A drone's parachute launcher needs a floor. Datum is the launcher's axis, on top of four posts that stand 57 mm out at 45° to the nose, each with an M4 thread. The plate below lies 17 mm down. The servo that draws the launcher's pin stands on it: from 7 mm off the axis its screws come up to 13.5 mm below datum, and from 10.5 mm off its horn comes up to 7.7 mm below. The pin's head, 10 mm across, comes up to 0.5 mm below datum and, as it is drawn, sweeps from 10 to 31 mm off the axis.

A canister of 97 mm bore and 100 mm outside stands on the part. Inside it, a spring of 80 mm outside and 4 mm wire pushes up with 125 N. A piston's skirt comes down to 18 mm above datum. The piston's 12 mm rod passes through the middle and is held by a 4 mm pin, whose axis runs 4.6 mm beside the rod's and 5.5 mm below datum. A ground safety pin needs the mirrored place. A 2 mm cord that stops the piston is tied to the part 24 mm from the axis. Air must follow the piston. We need 200 a year.

Everything in the launcher lines up on this piece, so it is milled from 6061 plate: first the canister's side, then the boss below, and last the cross holes from the side. Their drill must reach 61 mm in from the rim's edge, so it is a long one, and a plug in the rod's bore keeps it straight.

A spigot 96.8 mm in diameter and 10 mm high centres the canister and gives a bonding face. It ends 17 mm up, 1 mm short of the piston's skirt. Inside, a 93 mm pocket leaves a 3 mm floor for the spring. Four lugs carry the load to the posts.

Six 20 mm holes on a 48 mm circle let air in behind the piston. They reach 34 mm from the axis, or 35 mm with a rounded edge, inside the spring's 36 mm, so its seat stays whole. One of the 4 mm webs between them holds the cord. Sharp edges could cut it when it stops the piston, which would then fly off, so the two holes beside that web have their edges rounded to 1 mm, above and below. A corner-rounding cutter does it while each side is milled; below, it has 1.7 mm between hole and boss. The cord must not go round the web that the pin's head sweeps under: the head passes 0.5 mm below it, so a 2 mm cord there could jam the pin and keep the parachute in. The rounded web lies 120° round from that one, clear of both pins, and is the only one rounded on both sides, which shows the fitter where to tie the cord.

The boss is 20 mm square and 10 mm deep. It guides the rod in a 12.2 mm bore with a chamfer at the top, and supports each pin on both sides of the rod in a 4.1 mm cross hole.

The part in CadQuery (millimetres):

```python
"""Chute base."""

from math import cos, hypot, radians, sin
import cadquery as cq

CLEAR = {2: 2.4, 2.5: 2.9, 3: 3.4, 4: 4.5}
CORNER_ANGLES = (-45, 45, 135, 225)
CAN_D = 100
CAN_WALL = 1.5
CHUTE_POST_R = 57
CHUTE_POST_H = 17
BASE_T = 7
BASE_FLOOR = 3
SPIGOT_H = 10
CAN_BORE = CAN_D - 2 * CAN_WALL
PISTON_CORD_X = 24
PISTON_CORD_ANGLE = 120  # clear of both pins
BOSS_D = 20
BOSS_H = 10
RELEASE_Z = 11.5
RELEASE_D = 4
ARMING_D = 12
ARMING_NECK = 5
RELEASE_Y = (ARMING_NECK + RELEASE_D) / 2 + 0.1


def polar(r, angle):
    a = radians(angle)
    return r * cos(a), r * sin(a)


def on_rim(edge):
    c = edge.Center()
    return abs(hypot(c.x, c.y) - CAN_D / 2 - 1) < 0.01 and abs(c.y) > 1


bottom = cq.Workplane("XY")
floor = cq.Workplane("XY", origin=(0, 0, BASE_FLOOR))

rim = (
    cq.Workplane("XY")
    .circle(CAN_D / 2 + 1)
    .extrude(BASE_T)
    .copyWorkplane(bottom)
    .polarArray(CHUTE_POST_R - 5, CORNER_ANGLES[0], 360, len(CORNER_ANGLES))
    .slot2D(10 + 12, 12)
    .extrude(BASE_T)
    .edges("|Z")
    .filter(on_rim)
    .fillet(6)
)

spigot = cq.Workplane("XY", origin=(0, 0, BASE_T)).circle((CAN_BORE - 0.2) / 2).extrude(SPIGOT_H)
boss = cq.Workplane("XY").rect(BOSS_D, BOSS_D).extrude(-BOSS_H).edges("|Z").fillet(3)

cord = cq.Vertex.makeVertex(*polar(PISTON_CORD_X, PISTON_CORD_ANGLE), BASE_FLOOR / 2)

base = (
    rim.union(spigot)
    .copyWorkplane(floor)
    .circle((CAN_BORE - 4) / 2)
    .cutBlind(BASE_T + SPIGOT_H)
    .union(boss)
    # air follows the piston
    .copyWorkplane(bottom)
    .polarArray(48 / 2, 30, 360, 6)
    .circle(20 / 2)
    .cutBlind(BASE_FLOOR)
    # the piston's cord is tied round this web
    .edges("%CIRCLE")
    .filter(lambda e: e.distance(cord) < 4)
    .fillet(1)
    .copyWorkplane(bottom)
    .pushPoints([polar(CHUTE_POST_R, a) for a in CORNER_ANGLES])
    .circle(CLEAR[4] / 2)
    .cutBlind(BASE_T)
    .copyWorkplane(floor)
    .cskHole(ARMING_D + 0.2, ARMING_D + 0.2 + 2 * 0.8, 90)
)

# One hole guides the release pin; on the ground a flagged safety pin in the other locks the rod
pins = (
    cq.Workplane("YZ", origin=(-BOSS_D / 2, 0, 0))
    .pushPoints([(side * RELEASE_Y, RELEASE_Z - CHUTE_POST_H) for side in (-1, 1)])
    .circle((RELEASE_D + 0.1) / 2)
    .extrude(BOSS_D)
)

result = base.cut(pins)
```
